Two of these are the feet of the welded frame that carries a patrol robot's mast. Each lies lengthwise on a flat aluminium deck, 160 mm from the centreline. Take its front end as zero. A 3 mm steel end plate is welded across each end, and the plates' facing sides are 612 apart. A 30 mm square post stands on top at 237 and is welded on. Four M6 × 20 screws come up from below, through 5 mm of sheet, at 57, 157, 357 and 527 on the middle line. Once the frame is welded, the screws can be worked only from below. A 210 N sideways push on the mast's head, 1,192 above the deck, lifts one foot with 210·1,192/320 = 780 N; assume it all comes through the post. Dry inside the covers, but damp air. 200 a year.

A length of 30 × 30 × 1.5 mm S235 square tube does this. It matches the post, welds to the steel plates and needs only a saw and a drill. It is cut to 612 mm, the gap between the end plates.

The post stands between the screws at 157 and 357. With 780 N there, the bending moment is 780·80·120/200 = 37 N m. The tube's section modulus, with its round corners, is about 1,460 mm³, so it sees 26 MPa, a ninth of yield. The light wall is enough.

A 1.5 mm wall is too thin to tap for M6, and no spanner reaches inside. So the underside has four 9 mm holes for blind rivet nuts. Each is countersunk to 10 mm, so that the nut's head lies flush and the tube sits flat on the deck. The other three faces stay whole. Bare S235 rusts in damp air, so the frame is painted once it is welded, before the nuts are set.

CAD program (FreeCAD, mm):

```python
"""Sill. It runs along z from its front end at z = 0, and +y points down, to the deck.
The sizes named _Y are counted toward the rear from a zero 207 behind the front end."""

import FreeCAD as App
import Part
from FreeCAD import Vector

TUBE = 30
TUBE_WALL = 1.5
SILL_BOLTS_Y = (-150, -50, 150, 320)
RIVET_NUT_D = 9
BULKHEAD_T = 3
SEAM_Y, REAR_SEAM_Y = -210, 408
Y = Vector(0, 1, 0)


def drill(shape, places, d, depth, sink):
    """Holes along -y from each place. sink: the countersink's diameter."""
    bits = []
    for place in places:
        start = place + Y * 0.2
        bits.append(Part.makeCylinder(d / 2, depth + 0.2, start, -Y))
        # 90 degree countersink, down to its point
        bits.append(Part.makeCone(sink / 2 + 0.2, 0, sink / 2 + 0.2, start, -Y))
    return shape.cut(bits)


FRAME_Y = (SEAM_Y + BULKHEAD_T, REAR_SEAM_Y - BULKHEAD_T)


def rounded_bar(size, radius, length):
    """A square bar along z, centred on the axis, with rounded long edges."""
    bar = Part.makeBox(size, size, length, Vector(-size / 2, -size / 2, 0))
    long_edges = [e for e in bar.Edges if abs(e.CenterOfMass.z - length / 2) < 1e-3]
    return bar.makeFillet(radius, long_edges)


def frame_tube(length):
    outer = rounded_bar(TUBE, 2 * TUBE_WALL, length)
    inner = rounded_bar(TUBE - 2 * TUBE_WALL, TUBE_WALL, length)
    return outer.cut(inner)


RAIL_L = FRAME_Y[1] - FRAME_Y[0]
SILL_NUTS = [Vector(0, TUBE / 2, y - FRAME_Y[0]) for y in SILL_BOLTS_Y]

sill = frame_tube(RAIL_L)
sill = drill(sill, SILL_NUTS, RIVET_NUT_D, 3, sink=RIVET_NUT_D + 1)

result = sill.removeSplitter()
Part.show(result)
```
